This shaft joins the spinning bell of a drone's outrunner motor to its bearings, at up to 5,100 rpm and 80 N of thrust that can pull the bell away from the base. Heights are from the base's mounting face: two 698 bearings, 8 mm bore, lie at 2 to 8 and 24 to 30 mm with a spacer between their inner rings; a 2 mm washer with a 4.2 mm hole holds the lower ring from beneath; and the bell's hub, bored 9 mm, runs from 30 to 41. On top of the bell lies a propeller hub 4.5 mm thick with a 12.1 mm centring bore, clamped by a flat cap screwed to the bell, which also takes the drive torque. Expect rain and crop chemicals, and a need for 1,000 a year.

Thrust tries to pull the bell off the shaft, so I don't leave that to a press fit. A 12 mm head sits on top of the bell and holds it down positively. The same head centres the propeller. It is 4 mm high against the propeller's 4.5 mm, so the cap clamps the propeller and not the shaft.

Below the head, a 9.04 mm seat presses into the bell's 9 mm bore over 10 mm. The rest is 8 mm to k5, a light press in both inner rings. All seats are turned in one chucking against the tailstock, so they run true to each other.

The lower end stops at 2.3 mm, 0.3 mm inside the bearing. The washer then bears on the ring before it can reach the shaft, and an M4 screw in the tapped end draws rings and spacer tight. Torque goes from bell to propeller directly, so 303 stainless is strong enough, and it resists the spray.

The model, in build123d:

```python
"""Motor shaft. Bearing seats k5, a press seat for the bell, and a head that centres the propeller and takes the thrust. Its end screw is thread-locked."""

import math
from build123d import *

PITCH = {3: 0.5, 4: 0.7, 5: 0.8, 6: 1}  # coarse threads
BEARING, BEARING_Z = (8, 19, 6), (2, 24)  # 698
BELL_TOP = 41
BELL_BORE = 9
PROP_PILOT = 12


def rod(d, z0, z1, at=(0, 0), on=Plane.XY):
    """A round feature from z0 to z1, square to a plane."""
    return Solid.make_cylinder(d / 2, abs(z1 - z0), Plane(on.from_local_coords((*at, min(z0, z1))), on.x_dir, on.z_dir))


def revolved(outline, on=Plane.XY):
    """A turned feature from its half section, as (radius, z)."""
    section = Face(Wire.make_polygon([on.from_local_coords((r, 0, z)) for r, z in outline]))
    return Solid.revolve(section, 360, Axis(on.origin, on.z_dir))


def tapped(d, z0, depth, at=(0, 0), on=Plane.XY):
    """A blind thread from z0 (depth below it if negative), with three pitches of core hole under it."""
    core, way = d - PITCH[d], math.copysign(1, depth)
    end, floor = z0 + depth, z0 + depth + way * 3 * PITCH[d]
    outline = [(0, z0), (d / 2, z0), (d / 2, end), (core / 2, end), (core / 2, floor), (0, floor + way * 0.18 * core)]
    return revolved(outline, Plane(on.from_local_coords((*at, 0)), on.x_dir, on.z_dir))


def rims(part, radius, z=None):
    """The circular edges of that radius, at that height."""
    return [e for e in part.edges().filter_by(GeomType.CIRCLE)
            if abs(e.radius - radius) < 1e-3 and (z is None or abs(e.arc_center.Z - z) < 1e-3)]


BASE_H = BEARING_Z[1] + BEARING[2]
JOURNAL_D = BEARING[0] + 0.006
SHAFT_END, SHAFT_HEAD = BEARING_Z[0] + 0.3, 4

with BuildPart() as shaft:
    add([rod(JOURNAL_D, SHAFT_END, BELL_TOP), rod(BELL_BORE + 0.04, BASE_H + 1, BELL_TOP), rod(PROP_PILOT, BELL_TOP, BELL_TOP + SHAFT_HEAD)])
    chamfer(rims(shaft, JOURNAL_D / 2, SHAFT_END) + rims(shaft, BELL_BORE / 2 + 0.02, BASE_H + 1)
            + rims(shaft, PROP_PILOT / 2, BELL_TOP + SHAFT_HEAD), 0.3)
    add(tapped(4, SHAFT_END, 10), mode=Mode.SUBTRACT)

result = shaft.part
```
